When an extension table is shut, two dark-painted wooden aprons, 90 mm deep, meet end to end under the seam with an 8 mm gap, which the seasons vary from 0.1 to 15.9 mm. This part hides the gap from outside. It stays on one apron, while the other slides in behind it at each closing, with its face up to 1 mm out of line; the top's underside lies directly over both aprons and must not be scraped. The aprons' grain runs lengthwise, so their depth changes with humidity. It bears no load beyond knocks, and the tables use 1,200 a year.

The widest gap sets the width. I give the bead 9 mm of flat back to glue to its own apron and 17 mm beyond that apron's end, 26 mm in all. When the air is dampest and the gap is 15.9 mm, it still laps the other apron by 1.1 mm. A bead 22 mm wide, with 15 mm beyond the end, would then show a slit of 0.9 mm.

Over those 17 mm the back is cut away by 1.5 mm, so an apron standing 1 mm proud still passes behind. The face is a shallow arc, 7 mm thick in the middle and 3.5 mm at the edges, which leaves 2 mm of wood at the free edge.

It is 87 mm long. Centred on the 90 mm apron, it starts 1.5 mm clear of the top. In dry air the apron shrinks by about 1% of its depth, which draws the bead's middle up by 0.5 mm and leaves 1 mm even then. A bead 89 mm long would start only 0.5 mm clear and have no clearance left.

One section throughout means that it can be cut from moulded maple strip and painted to match. Its grain stands upright, across the apron's, so only the middle 60 mm is glued and the ends are left free.

The model, in CadQuery:

```python
"""Cover bead. Centred on the seam: one edge of its back is glued to an apron's end; the rest is relieved, and laps the next apron."""

import cadquery as cq

APRON_H = 90
APRON_GAP = 4
BEAD_W, BEAD_T, BEAD_LAND = 26, 7, 3.5
BEAD_RELIEF, BEAD_L = 1.5, APRON_H - 3  # clear of the next apron and, even in dry air, of the next panel

half, step = BEAD_W / 2, -APRON_GAP
result = (
    cq.Workplane("XY")
    .moveTo(-half, BEAD_LAND)
    .lineTo(-half, 0)
    .lineTo(step, 0)
    .lineTo(step, BEAD_RELIEF)
    .lineTo(half, BEAD_RELIEF)
    .lineTo(half, BEAD_LAND)
    .threePointArc((0, BEAD_T), (-half, BEAD_LAND))
    .close()
    .extrude(BEAD_L / 2, both=True)
)
```
